At the top of a robot's telescopic mast, one plate joins the mast, its bellows and a turning camera head. The datum is the mast's axis.
- Below: a mast cap tapped M5 at the corners of a 60 mm square, with four pockets 10 mm wide and 4 mm deep on a 48 mm circle, on the square's diagonals.
- Round the cap: the bellows' end frame, 140 x 180 mm outside, tapped M4 at (64, 30) and (30, 84) in all four quarters.
- Above: the head's fixed spindle, with a 60 mm flange, a 22 mm pilot 3 mm deep, four M4 holes over those pockets, and a 4 mm pin that reaches 3 mm down at (0, 24). Cables pass through its middle.
- The head must lift off complete with this plate, from above.
- An 80 N side pull acts 141 mm up.
- Drips from above; 50 a year.

The head has to come away with the plate, so the spindle must be fastened to the plate and not to the mast. Four M4 clinch nuts on the 48 mm circle do that, and they drop into the cap's pockets. The M5 screws to the cap then go in from above, outside the spindle's flange.

The plate is 5052 aluminium, 4 mm thick, laser-cut, tumbled and powder coated. That thickness takes the clinch nuts and the 3 mm deep pilot. The side pull gives 80 x 0.141 = 11.3 N m, or about 190 N across the 60 mm between the M5 screws.

At 144 x 184 mm it overhangs the bellows frame by 2 mm all round, so drips don't land on the joint. A drop can still cling under so short a lip and creep in, so the frame needs a 1 mm strip of closed-cell EPDM under the plate, stuck to the frame alone so that the plate still lifts off. The centre hole is 22.3 mm: it locates the pilot and passes the cables. One further 4.8 mm hole clears the pin, and eight like it take the frame's screws.

CAD program (build123d, mm):

```python
"""Top plate."""

import math
from functools import cache
from build123d import *

DEEPER = 40  # the bellows frame and this plate are this much deeper than wide
HIGH_FRAME = 140
FRAME_BAND = 12
CUFF_SCREW = 30
TOP_PLATE_W, TOP_PLATE_T = 144, 4
CAP_SCREW = 30
SPINDLE_PILOT = (22, 3)
SPINDLE_PCD = 48
STOP_R = 24
CLEAR = {2.5: 2.9, 3: 3.4, 4: 4.5, 5: 5.5, 6: 6.6, 8: 9, 10: 11}
CLINCH = {3: (4.2, 6.3, 1.5), 4: (5.4, 7.9, 2), 5: (6.4, 8.7, 2)}  # hole, body, height
STANDING = (Align.CENTER, Align.CENTER, Align.MIN)
CUT = Mode.SUBTRACT
BOTH = (-1, 1)


def sin(a):
    return math.sin(math.radians(a))


def cos(a):
    return math.cos(math.radians(a))


def ring_of(circle, count, start=45):
    return [(circle / 2 * cos(start + 360 * k / count), circle / 2 * sin(start + 360 * k / count)) for k in range(count)]


def corners(w, l):
    return [(i * w / 2, j * l / 2) for j in BOTH for i in BOTH]


def rod(d, z0, z1, at=((0, 0),), mode=Mode.ADD):
    with Locations(*[(x, y, z0) for x, y in at]):
        Cylinder(d / 2, z1 - z0, align=STANDING, mode=mode)


def slab(w, l, z0, z1, at=((0, 0),), r=0, mode=Mode.ADD):
    with BuildSketch(Plane.XY.offset(z0)) as outline:
        with Locations(*at):
            RectangleRounded(w, l, r) if r else Rectangle(w, l)
    extrude(outline.sketch, z1 - z0, mode=mode)


def cuff_screws(frame):
    """Two screws in each side of a bellows frame."""
    x, y = (frame - FRAME_BAND) / 2, (frame + DEEPER - FRAME_BAND) / 2
    return corners(2 * x, 2 * CUFF_SCREW) + corners(2 * CUFF_SCREW, 2 * y)


@cache
def make_top_plate():
    """The spindle is screwed to it alone, so that it lifts off the cap with pan unit and head."""
    with BuildPart() as plate:
        slab(TOP_PLATE_W, TOP_PLATE_W + DEEPER, -TOP_PLATE_T, 0, r=4)
        rod(SPINDLE_PILOT[0] + 0.3, -TOP_PLATE_T, 0, mode=CUT)
        rod(CLEAR[4] + 0.3, -TOP_PLATE_T, 0, cuff_screws(HIGH_FRAME) + [(0, STOP_R)], CUT)
        rod(CLINCH[4][0], -TOP_PLATE_T, 0, ring_of(SPINDLE_PCD, 4), CUT)
        rod(CLEAR[5], -TOP_PLATE_T, 0, corners(2 * CAP_SCREW, 2 * CAP_SCREW), CUT)
    return plate.part


result = make_top_plate()
```
